A screw feeder of 2.6 kg stands on a flat shelf beside a screwdriving machine and hangs partly over the machine's edge. Two supports, one under each side, lift the shelf to the right height.

Datum: the shelf's inner end x = 0, deck top z = 0.

- The shelf's underside must lie at z = 14.
- M4 screws come down through the shelf at x = 12 and 40, and end in the deck.
- The machine's level top ends at x = 98.
- The feeder is 192 mm long; its weight acts near x = 110.
- The feeder vibrates lightly in use.
- 600 supports a year.

The job is a spacer with two holes, so I saw it from 6061 flat bar and drill it in a jig. The 14 mm height comes from the stock and needs no milling.

Length is the one size that matters. The feeder's weight acts near x = 110, while the screws must sit further in. A short spacer at the screws would leave the weight far outside its support. At 96 mm long the riser stops 2 mm inside the machine's edge and leaves an overhang of only 14 mm. The screws then hold the inner end down with about 26 × 14/(96 - 26) = 5 N in all.

It is 16 mm wide, which leaves 5.75 mm of metal on each side of the 4.5 mm holes. The screws pass straight through, so the riser needs no threads and can be turned either face up.

CAD program (OpenSCAD, mm):

```openscad
// Low riser.

$fn = 96;

BASE_H = 108;
FOOT_H = 12;
DECK_Z = FOOT_H + BASE_H;
SHELF_Z = 139;
SHELF = [210, 166, 5];
RISER = [96, 16];
ANGLE_SCREW_X = [12, 40];
CLEARANCE = 4.5;  // M4
eps = 0.01;

height = SHELF_Z - SHELF[2] - DECK_Z;

difference() {
    translate([0, -RISER[1] / 2, 0])
        cube([RISER[0], RISER[1], height]);

    for (x = ANGLE_SCREW_X)
        translate([x, 0, -eps])
            cylinder(d = CLEARANCE, h = height + 2 * eps);
}
```
